A steered drive wheel hangs in a fork that swivels in a fixed housing. On the swivel axis, a shaft must stand up from the fork, let a gear cluster turn freely on it, and steady the fork in a bearing overhead.

Heights are from the fork's top face:
- Fork: reamed 12 mm bore, 19 mm deep, with a 0.4 mm lead-in chamfer.
- Steering gear: 15 mm bore, from 0 to 11; the shaft centres it.
- Gear cluster: bronze bush, 12 mm bore, from 13.4 to 38.4, with 0.2 mm of end float in all.
- Ball bearing: 10 mm bore, 6 mm wide, from 38.5.
- Side loads, possibly all one way: 570 N at the bearing's middle (41.5), 203 N at 18.5 and 70 N at 30.
- Endless swivelling, indoors, greased but unsealed.
- 80 a year.

The loads add up at the fork's face: 570 × 41.5 + 203 × 18.5 + 70 × 30 = 29.5 N m. On a 12 mm section that is 174 MPa, reversing as the fork swivels, so I use 42CrMo4, quenched and tempered to 1000 MPa.

The bending peaks at the corner under the collar. Left sharp, that corner would crack in time: it raises the stress about 2.2 times, to 383 MPa, and a turned surface of this steel endures only some 350. So it has a radius of 0.4 mm, ground smooth, for which the bore's lead-in leaves room. The factor is then about 1.8, which gives 313 MPa against some 400 for a ground surface. That is not enough by itself, because the press fit grips the shaft right beside the radius: the edge of a tight bore can raise the stress 2.7 times, and the two together up to 3.5 times, to 609 MPa. So the shaft is also nitrided, 0.3 mm deep, before that grinding. At this diameter that nearly doubles what a notched shaft endures, to some 760 MPa.

Every surface is round about one axis, so the shaft is turned from bar, 60.5 mm long. Nitriding swells it a little, so foot, journal and bearing seat are ground to size afterwards, together with the radius. Its foot is 12.02 mm, a press fit, and goes 16 mm into the bore. A 14.96 mm collar then lands on the fork's face, which sets the height without measuring, and centres the steering gear with 0.04 mm of play. The collar ends at 13.3, 0.1 mm under the bush. Above it the journal is 11.96 mm for the bush, up to 38.5, where a step to 10 mm seats the bearing. The bearing's inner ring also keeps the cluster from climbing. The outer corners get 0.4 mm chamfers as lead-ins.

The part in FreeCAD (millimetres):

```python
"""Idler shaft. z is measured from the floor; the fork's top face lies at z = 138 (FORK_TOP)."""

import FreeCAD as App
import Part
from FreeCAD import Vector

PRESS = 0.02
PLAY = 0.04
EDGE = 0.4
B6900 = dict(bore=10, outside=22, width=6)
B61918 = dict(bore=90, outside=125, width=18)
RING_Z = 120
FORK_TOP = RING_Z + B61918["width"]
TRANSFER_Z = 151.5
IDLER_D = 12
IDLER_COLLAR_D = 15
IDLER_TOP = 176.5
FOOT_ROUND = 0.4  # under the collar, where the bending peaks; ground smooth after nitriding, it fits in the bore's lead-in


def turned(start, outside, edge=EDGE):
    """Solid turned piece along z. outside: (diameter, where it ends), step by step from start. Outer corners are chamfered."""
    corners = [Vector(0, 0, start)]
    begin = start
    for d, end in outside:
        corners += [Vector(d / 2, 0, begin), Vector(d / 2, 0, end)]
        begin = end
    corners.append(Vector(0, 0, begin))

    points = []
    for before, here, after in zip(corners[-1:] + corners, corners, corners[1:] + corners[:1]):
        a, b = before - here, after - here
        cut = min(edge, 0.4 * a.Length, 0.4 * b.Length)
        outer = a.cross(b).y > 0 and here.x > 0 and cut >= 0.15
        points += [here + v * (cut / v.Length) for v in (a, b)] if outer else [here]
    profile = Part.Face(Part.makePolygon(points + points[:1]))
    return profile.revolve(Vector(0, 0, 0), Vector(0, 0, 1), 360)


steps = [
    (IDLER_D + PRESS, FORK_TOP),
    (IDLER_COLLAR_D - PLAY, TRANSFER_Z - 0.2),
    (IDLER_D - PLAY, IDLER_TOP),
    (B6900["bore"], IDLER_TOP + B6900["width"]),
]
part = turned(FORK_TOP - 16, steps)
under_collar = [e for e in part.Edges if isinstance(e.Curve, Part.Circle) and abs(e.Curve.Center.z - FORK_TOP) < 0.01]
part = part.makeFillet(FOOT_ROUND, [min(under_collar, key=lambda e: e.Length)])

result = part
Part.show(result)
```
